- Middle section of a sealed micro servo's case. It holds motor, sensor and gear axes, with gears above and electronics below.
- Datum: z up from the servo's bottom, x from the case's middle.
- Covers, 23.2 x 12.5 mm outside, meet it at z 5.3 and 14.6. Their lips, 22.44 x 11.74 inside, close on 0.6 mm sealing cords in 0.75 mm high rooms. Past the rooms the covers are 21.6 x 10.9 mm inside, and centre on this part.
- Four 1.2 mm screws pass at (±9.9, ±4.55). Round them the top cover's 2.4 mm posts come down to z 15.35.
- Motor, x -5.92: 10 mm, 8 over flats, top at z 14.2 with a 0.45 mm chamfer, boss 4 x 0.8; 3.6 mN m.
- Gear pin, x -0.38: 1.18 mm, from z 13 up.
- At x 5.6: sensor 8 x 8 x 3.2 with its corners cut by 2 mm, top at z 12.6, its 1.48 mm shaft going up through the bush; bush 3.2 x 1.6, top at z 15, pushed down with 50 N.
- Wheels: 9.3 mm on the pin from z 15.15 to 15.65; 9.87 mm at x 5.6 from z 15.85.
- Slack wires need room under the sensor.
- Under water at times; 30,000 a year.

One moulding has to place three axes and seal at both ends. PA6-GF30 is stiff enough for the seats and moulds them all in one shot.

An unbroken spigot of 21.54 x 10.84 mm at each end leaves 0.45 mm to the lip, which squeezes the cord by 25%. The upper spigot is a rim round the deck, 9.64 mm wide inside. The lower wheel turns within it with 0.17 mm a side, and the rim stops 0.15 mm below the larger wheel.

The motor's pocket has flats that take its torque, and the deck above it is 0.8 mm thick. The bush sits on a 0.8 mm floor and presses on it with about 9 MPa at 50 N. The 0.8 mm deck round its boss bears more: it bends with about 25 MPa, a quarter of what damp PA6-GF30 stands. The pin's seat is 2.1 mm deep, in the block between motor and sensor. A bay up to z 10.6 takes the wires.

The weak spot is the spigot's wall outside each screw hole: only 0.22 mm, to be proved at the first moulding.

The part in CadQuery (millimetres):

```python
"""Middle case."""

import math

import cadquery as cq

LENGTH = 23.2
WIDTH = 12.5
CORNER_R = 0.5
WALL = 0.8
DRAFT = 0.5
LOWER_SEAM = 5.3
UPPER_SEAM = 14.6
SEAM_CHAMFER = 0.05
DECK_UNDER = 14.2
DECK = 15
LEAD_IN, FINE_LEAD_IN = 0.3, 0.15  # the fine one where a wall has no room for more
BAY_X, BAY_TOP = -2.6, 10.6  # room under the sensor
CORING_Y, CORING_L, CORING_W = 3.1, 2.8, 1.3
LAND = 0.38
GLAND_W = 0.45
GLAND_H = 0.75
SPIGOT_INSET = LAND + GLAND_W
LOWER_SPIGOT_T, SPIGOT_FOOT, UPPER_SPIGOT_T, SPIGOT_TOP = 0.8, 4.1, 0.6, 15.7
SCREW_RELIEF, MOTOR_RELIEF = 2.8, 6  # at the screws and beside the motor a spigot is thin, and only as high as the gland
POST_Z = UPPER_SEAM + GLAND_H
SCREW_INSET, POST_D = 1.7, 2.4
CLEAR_D = 1.3
MESH_1 = (7, 30, 0.5)
MESH_4 = (9, 31, 0.5)
MODULE = 0.3
OUTPUT_X = 5.6
CENTRES_SHORT, MOTOR_SHORT = 0.02, 0.01  # the tooth forces part the gears again by the play in their bores
PIN_X = OUTPUT_X - MODULE * (MESH_4[0] + MESH_4[1]) / 2 + CENTRES_SHORT
MOTOR_X = PIN_X - MODULE * (MESH_1[0] + MESH_1[1]) / 2 + MOTOR_SHORT
CASE_GAP = 0.15
BOTTOM_Z = DECK + CASE_GAP
HUB_PROUD = 0.05
PIN_BORE, SHAFT_BORE, BORE_PLAY = 1.2, 1.5, 0.02  # of the gears on the pin and on the sensor's shaft
PIN_D = PIN_BORE - BORE_PLAY
PIN_Z = 13
PIN_PLAY = 0.01
THRUST_D = 2.2
DECK_BUSH_D = 3.2
DECK_BUSH_L = 1.6
DECK_BUSH_PRESS = 0.03
DECK_BOSS_D = 4.8
DECK_BUSH_Z = DECK - DECK_BUSH_L
MOTOR_D = 10
MOTOR_FLATS = 8
MOTOR_CHAMFER = 0.45
POCKET_PLAY = 0.12
NOSE_PLAY = 0.02
MOTOR_NOSE = (4, 0.8)
POT_SIZE = 8
POT_CORNER = 2
POT_Z = DECK_BUSH_Z - WALL
SCREW_SPOTS = [(i * (LENGTH / 2 - SCREW_INSET), j * (WIDTH / 2 - SCREW_INSET)) for i in (1, -1) for j in (1, -1)]


def level(z, x=0):
    return cq.Workplane("XY", origin=(x, 0, z))


def case_outline(z, inset=0):
    outline = cq.Sketch().rect(LENGTH - 2 * inset, WIDTH - 2 * inset).vertices().fillet(CORNER_R)
    return level(z).placeSketch(outline)


def seal_outline(z, inset):
    """Its corners turn about the case screws."""
    outline = cq.Sketch().rect(LENGTH - 2 * inset, WIDTH - 2 * inset).vertices().fillet(SCREW_INSET - inset)
    return level(z).placeSketch(outline)


def motor_outline(z, play=0, x=0, spread=0):
    r = (MOTOR_D + play) / 2 + spread
    flat = (MOTOR_FLATS + play) / 2 + spread
    h = math.sqrt(r**2 - flat**2)
    return (
        level(z, x)
        .moveTo(flat, -h)
        .lineTo(flat, h)
        .threePointArc((0, r), (-flat, h))
        .lineTo(-flat, -h)
        .threePointArc((0, -r), (flat, -h))
        .close()
    )


def pot_outline(z, play=0, x=0, spread=0):
    """Every side, the corners' too, moves out by the spread."""
    a = (POT_SIZE + play) / 2 + spread
    b = a - POT_CORNER - (2 - math.sqrt(2)) * spread
    return (
        level(z, x)
        .polyline([(a, -b), (a, b), (b, a), (-b, a), (-a, b), (-a, -b), (-b, -a), (b, -a)])
        .close()
    )


def drafted_pocket(outline, top, bottom, x):
    """A pocket that widens by the draft from its top down to its mouth."""
    spread = (top - bottom) * math.tan(math.radians(DRAFT))
    return cq.Solid.makeLoft(
        [outline(top, POCKET_PLAY, x).val(), outline(bottom, POCKET_PLAY, x, spread).val()]
    )


def inside_spigot(thickness):
    return [size - 2 * (SPIGOT_INSET + thickness) for size in (LENGTH, WIDTH)]


def funnel(x, z, d, size, sign=1):
    """The lead-in at the mouth of a hole that runs from z upward, or downward with sign -1."""
    return cq.Solid.makeCone(d / 2 + size, d / 2, size, cq.Vector(x, 0, z), cq.Vector(0, 0, sign))


widest = LOWER_SEAM + SEAM_CHAMFER
case = case_outline(widest).extrude(UPPER_SEAM - widest, taper=DRAFT)
case = case.union(case_outline(widest).extrude(-SEAM_CHAMFER, taper=45))

# An unbroken spigot at either end carries the gasket and locates the cover; the upper one is a rim round the deck
case = case.union(seal_outline(SPIGOT_FOOT, SPIGOT_INSET).extrude(SPIGOT_TOP - SPIGOT_FOOT))
posts = level(DECK).pushPoints(SCREW_SPOTS).circle(POST_D / 2).extrude(SPIGOT_TOP - DECK)
case = case.cut(level(DECK).rect(*inside_spigot(UPPER_SPIGOT_T)).extrude(SPIGOT_TOP - DECK).cut(posts))
case = case.cut(level(POST_Z).pushPoints(SCREW_SPOTS).rect(SCREW_RELIEF, SCREW_RELIEF).extrude(GLAND_H))
case = case.cut(
    level(LOWER_SEAM - GLAND_H).pushPoints(SCREW_SPOTS).rect(SCREW_RELIEF, SCREW_RELIEF).extrude(-GLAND_H)
)
case = case.cut(level(LOWER_SEAM - GLAND_H, MOTOR_X).rect(MOTOR_RELIEF, WIDTH).extrude(-GLAND_H))
case = case.union(level(DECK, PIN_X).circle(THRUST_D / 2).extrude(BOTTOM_Z - HUB_PROUD - DECK))

# Bay for the lead's slack, between the screw posts
inside_l, inside_w = inside_spigot(LOWER_SPIGOT_T)
bay = (
    level(SPIGOT_FOOT)
    .polyline(
        [
            (BAY_X, -inside_w / 2),
            (inside_l / 2 - POT_CORNER, -inside_w / 2),
            (inside_l / 2, -inside_w / 2 + POT_CORNER),
            (inside_l / 2, inside_w / 2 - POT_CORNER),
            (inside_l / 2 - POT_CORNER, inside_w / 2),
            (BAY_X, inside_w / 2),
        ]
    )
    .close()
    .extrude(BAY_TOP - SPIGOT_FOOT, taper=DRAFT)
)
case = case.cut(bay)

# Motor pocket: its flats take the reaction torque
shoulder = DECK_UNDER - MOTOR_CHAMFER + POCKET_PLAY
case = case.cut(drafted_pocket(motor_outline, shoulder, SPIGOT_FOOT, MOTOR_X))
case = case.cut(motor_outline(shoulder, POCKET_PLAY, MOTOR_X).extrude(DECK_UNDER - shoulder, taper=45))
case = case.cut(level(DECK_UNDER, MOTOR_X).circle((MOTOR_NOSE[0] + NOSE_PLAY) / 2).extrude(DECK - DECK_UNDER))
case = case.cut(funnel(MOTOR_X, DECK_UNDER, MOTOR_NOSE[0] + NOSE_PLAY, LEAD_IN))

# Sensor pocket, and coring beside the gear pin
case = case.cut(drafted_pocket(pot_outline, DECK_UNDER, BAY_TOP, OUTPUT_X))
case = case.cut(
    pot_outline(BAY_TOP, POCKET_PLAY + 2 * FINE_LEAD_IN, OUTPUT_X).extrude(2 * FINE_LEAD_IN, taper=45)
)
case = case.cut(
    level(BAY_TOP)
    .pushPoints([(PIN_X, CORING_Y), (PIN_X, -CORING_Y)])
    .slot2D(CORING_L, CORING_W, 90)
    .extrude(DECK_UNDER - BAY_TOP - CASE_GAP, taper=DRAFT)
)

# Boss of the deck bush: its floor takes a push on the output, and the sensor lies against its end
case = case.union(level(POT_Z, OUTPUT_X).circle(DECK_BOSS_D / 2).extrude(DECK_UNDER - POT_Z))
case = case.cut(level(POT_Z, OUTPUT_X).circle((SHAFT_BORE + POCKET_PLAY) / 2).extrude(DECK - POT_Z))
case = case.cut(funnel(OUTPUT_X, POT_Z, SHAFT_BORE + POCKET_PLAY, LEAD_IN))
case = case.cut(level(DECK, OUTPUT_X).circle((DECK_BUSH_D - DECK_BUSH_PRESS) / 2).extrude(-DECK_BUSH_L))
case = case.cut(funnel(OUTPUT_X, DECK, DECK_BUSH_D - DECK_BUSH_PRESS, FINE_LEAD_IN, -1))

# Seat of the gear pin, and the screws' holes
pin_top = BOTTOM_Z - HUB_PROUD
case = case.cut(level(pin_top, PIN_X).circle((PIN_D + PIN_PLAY) / 2).extrude(PIN_Z - pin_top))
case = case.cut(funnel(PIN_X, pin_top, PIN_D + PIN_PLAY, FINE_LEAD_IN, -1))
case = case.cut(level(0).pushPoints(SCREW_SPOTS).circle(CLEAR_D / 2).extrude(SPIGOT_TOP))

result = case
```
